A robot turns its load plate through a ring gear with 174 outside teeth of module 3, 20 mm wide, and this small gear drives it from a centre distance of 294 mm. The gearbox shaft is 20 mm across with a 6 x 6 x 28 key, and its shoulder lies 12 mm below the ring's teeth; an M6 screw and a 28 mm washer close the top, 32 mm above the shoulder. Up to 6 mm below the teeth the shaft stands in a 46 mm hole. At its peak the ring needs 340 N m, in either direction. Yearly need: 2,000.

The centre distance fixes the count: 2 × 294 / 3 − 174 = 22 teeth. The ring's pitch radius is 261 mm, so 340 N m is 1.3 kN at the teeth and 43 N m on the shaft.

The small gear meets each tooth eight times as often as the ring does, so I hob it from 16MnCr5, which can be case-hardened. The teeth are as wide as the ring's, 20 mm, and are thinned slightly for backlash.

Below them a hub 40 across and 12 long reaches down to the shoulder, with 3 mm of room in the hole. It sets the height of the teeth and lets the whole key work. The key bears over 22 mm of straight flank and 2.5 mm of height, which gives 4.3 kN / 55 mm² = 78 MPa. A key cut down to the toothed part would see about twice that. The bore has lead-ins at both ends.

The part in build123d (millimetres):

```python
"""Turn pinion."""

from math import acos, cos, degrees, pi, radians, sin, tan
from build123d import *

MODULE = 3
BACKLASH = 0.2
TURN_PINION_TEETH = 22
TEETH_W = 20
TURN_SHAFT = 20
TURN_HUB = (40, 12)
LOW = (Align.CENTER, Align.CENTER, Align.MIN)
CUT = Mode.SUBTRACT
SIDES = (-1, 1)


def polar(r, angle, x=0, y=0):
    return (x + r * cos(radians(angle)), y + r * sin(radians(angle)))


def slope(angle):
    return tan(radians(angle))


def oblong(length, width, radius=0, x=0, y=0):
    with BuildSketch() as s:
        with Locations((x, y)):
            RectangleRounded(length, width, radius) if radius else Rectangle(length, width)
    return s.sketch


def pad(sketch, start, end, taper=0, mode=Mode.ADD, on=Plane.XY):
    """Extrudes a sketch between two levels of a plane; with taper it narrows toward the end."""
    faces = [on.offset(start) * (f if f.normal_at().Z * (end - start) > 0 else -f) for f in sketch.faces()]
    return extrude(faces, amount=abs(end - start), taper=taper, mode=mode)


def posts(places, d, start, end, taper=0, mode=Mode.ADD, on=Plane.XY):
    """Round bosses between two levels of a plane, d across at their end."""
    root = d + 2 * abs(end - start) * slope(taper)
    with Locations(*(on.location * Location((*p, start), (0 if end > start else 180, 0, 0)) for p in places)):
        if taper:
            return Cone(root / 2, d / 2, abs(end - start), align=LOW, mode=mode)
        return Cylinder(d / 2, abs(end - start), align=LOW, mode=mode)


def holes(places, d, start, end, on=Plane.XY):
    posts(places, d, start, end, mode=CUT, on=on)


def bored(at, d, start, end, lead=0.8, on=Plane.XY):
    """A bore with a lead-in at its start."""
    holes(at, d, start, end, on)
    posts(at, d, start, start + (lead if end > start else -lead), 45, CUT, on)


KEYS = {20: (6, 6, 3.5, 2.8), 25: (8, 7, 4, 3.3), 30: (8, 7, 4, 3.3), 35: (10, 8, 5, 3.3)}  # DIN 6885: width, height, depth in shaft and hub


def keyed_bore(d, length, tight=0):
    bored([(0, 0)], d - tight, 0, length / 2, 0.5)
    bored([(0, 0)], d - tight, length, length / 2, 0.5)
    pad(oblong(d / 2 + KEYS[d][3], KEYS[d][0], 0, (d / 2 + KEYS[d][3]) / 2), 0, length, mode=CUT)


def gear_outline(teeth):
    """Involute teeth, 20 degrees, the first on +x."""
    pitch = MODULE * teeth / 2
    base, root, tip = pitch * cos(radians(20)), pitch - 1.25 * MODULE, pitch + MODULE
    involute = lambda r: tan(acos(base / r)) - acos(base / r)
    half = lambda r: degrees((pi * MODULE / 2 - BACKLASH / 2) / (2 * pitch) + involute(pitch) - involute(max(r, base)))
    foot = max(base, root)
    with BuildSketch() as s:
        edges = []
        for k in range(teeth):
            at = lambda r, side, step=0: polar(r, 360 * (k + step) / teeth + side * half(r))
            for side in SIDES:
                edges.append(Edge.make_three_point_arc(*(at(r, side) for r in (foot, (foot + tip) / 2, tip))))
                if root < base:
                    edges.append(Edge.make_line(at(root, side), at(foot, side)))
            edges += [Edge.make_three_point_arc(*(at(tip, side) for side in (-1, 0, 1))), Edge.make_line(at(root, 1), at(root, -1, 1))]
        add(Face(Wire(edges)))
    return s.sketch


teeth = TURN_PINION_TEETH
width = TEETH_W
bore = TURN_SHAFT
hub = TURN_HUB

with BuildPart() as p:
    pad(gear_outline(teeth), hub[1], hub[1] + width)
    if hub[1]:
        posts([(0, 0)], hub[0], 0, hub[1])
    keyed_bore(bore, hub[1] + width)

result = p.part
```
